Each coil of a dry-type transformer is wound on a former that stays in it and separates the 90 V winding from the earthed core. It slides over a leg 85 wide and 138 deep, built of stacked sheets. Wedges 3 mm thick are then driven in at the leg's front and rear. The foil winding starts right on its sides; at front and rear, spacers hold the foil off to leave an air duct. The coil is 356 high with its end collars and stands between yokes 380 apart. Neighbouring coils share a window 120 wide, so thickness is dear. The winding runs at up to 165 °C and is varnished and baked. We use 900 a year.

It must insulate, keep its shape under the foil's tension and survive 165 °C in little space. Resin-bonded glass cloth, wrapped on a mandrel, does all three without a mould, and the varnish bonds to it.

The bore is 89 x 144. That leaves 2 mm each side of the leg for an uneven stack, and exactly 3 at front and rear for the wedges, which then fix the coil. The wall is 2 mm, so the outside is 93 x 148 and the window loses little width. Inside corners have a 3 mm radius and outside ones 5, so the first turn of foil isn't creased over a sharp edge.

It is as high as the coil, 356, and so runs past the foil behind both end collars. That lengthens the surface path from the winding to the core, and 12 mm remain to each yoke.

The part in OpenSCAD (millimetres):

```openscad
// Winding tube.

$fn = 96;

LEG_W = 85;
STACK = 138;
WINDING_H = 332;
COLLAR_H = 12;
COIL_H = WINDING_H + 2 * COLLAR_H;
TUBE_T = 2;
WEDGE_T = 3;
TUBE_PLAY = 2;
TUBE_CORNER = 3;
TUBE_IN = [LEG_W / 2 + TUBE_PLAY, STACK / 2 + WEDGE_T];
COIL_FLAT = TUBE_IN[0] - TUBE_CORNER;
TUBE_OUT = [TUBE_IN[0] + TUBE_T, TUBE_IN[1] + TUBE_T];

// Contour of the coil, given by its half sizes.
module coil_contour(half) {
    corner = half[0] - COIL_FLAT;
    offset(r = corner)
        square([2 * (half[0] - corner), 2 * (half[1] - corner)], center = true);
}

// Plan of the room between two contours of the coil.
module coil_ring(inner, outer) {
    difference() {
        coil_contour(outer);
        coil_contour(inner);
    }
}

height = COIL_H;

linear_extrude(height = height)
    coil_ring(TUBE_IN, TUBE_OUT);
```
